Between a servo motor's plastic housing and the hood of its encoder cable, a seal must keep out water jets and the odd splash of oil, and must stay in place when the hood is taken off with the motor lying on its side. It lies in a groove 1.4 mm wide and 1.1 mm deep that runs round a rectangle; the groove's outer wall measures 21.4 by 14.4 mm, with corners of 1.6 mm radius. The hood's flat underside comes down plastic on plastic and covers the outer 1 mm of the groove's width. The yearly need is 100,000.

Since the hood comes down hard on the housing, the groove's depth alone sets the squeeze. I make the ring 1.45 mm high, so it is pressed by 0.35 mm, or 24 %. That is enough to seal, and the small screws of such a hood can still pull it down.

Rubber doesn't shrink in volume, so it needs somewhere to go. At 0.9 mm wide its section is 1.25 mm², in a groove of 1.54 mm². Before it is squeezed, it also lies wholly under the part of the groove that the hood covers.

The ring measures 21.6 by 14.6 mm outside, 0.2 mm more than the groove. It therefore pushes against the outer wall and doesn't fall out when the hood is off. The top edges are rounded, which lets the rubber bulge without being pinched in the joint.

Nitrile stands oil and water, and a simple two-part mould forms the whole ring without a splice.

The part in OpenSCAD (millimetres):

```openscad
// Encoder gasket.

$fn = 96;

ENCODER_HOOD = [-6.8, 68.7, 22, 15];
GASKET_W = 0.9;  // width
GASKET_T = 1.45;  // free height
GASKET_TIGHT = 0.2;  // the oversize that keeps it in its groove
GROOVE_INSET = 0.3;
GROOVE_R = 1.6;

fillet_r = 0.4 * GASKET_W;
fillet_steps = 16;
eps = 0.01;

module oblong(width, length, radius, grow = 0) {
    offset(r = radius)
        square([width + 2 * (grow - radius), length + 2 * (grow - radius)], center = true);
}

// A thin slice that runs inset inside the outer wall of the hood's gasket groove.
module slice(inset, z) {
    translate([0, 0, z])
        linear_extrude(eps)
            oblong(ENCODER_HOOD[2], ENCODER_HOOD[3], GROOVE_R - inset, -GROOVE_INSET - inset);
}

// Height and sideways run of the top fillet at step i.
function fillet_z(i) = GASKET_T - fillet_r + fillet_r * sin(90 * i / fillet_steps);
function fillet_run(i) = fillet_r * (1 - cos(90 * i / fillet_steps));

module outside(inset) {
    hull() {
        slice(inset, 0);
        for (i = [0:fillet_steps])
            slice(inset + fillet_run(i), fillet_z(i) - eps);
    }
}

// The opening flares out through the fillet at the top.
module opening(inset) {
    hull() {
        slice(inset, -1);
        slice(inset, fillet_z(0));
    }
    for (i = [0:fillet_steps - 1])
        hull() {
            slice(inset - fillet_run(i), fillet_z(i));
            slice(inset - fillet_run(i + 1), fillet_z(i + 1));
        }
}

module gasket() {
    difference() {
        outside(-GASKET_TIGHT / 2);
        opening(-GASKET_TIGHT / 2 + GASKET_W);
    }
}

gasket();
```
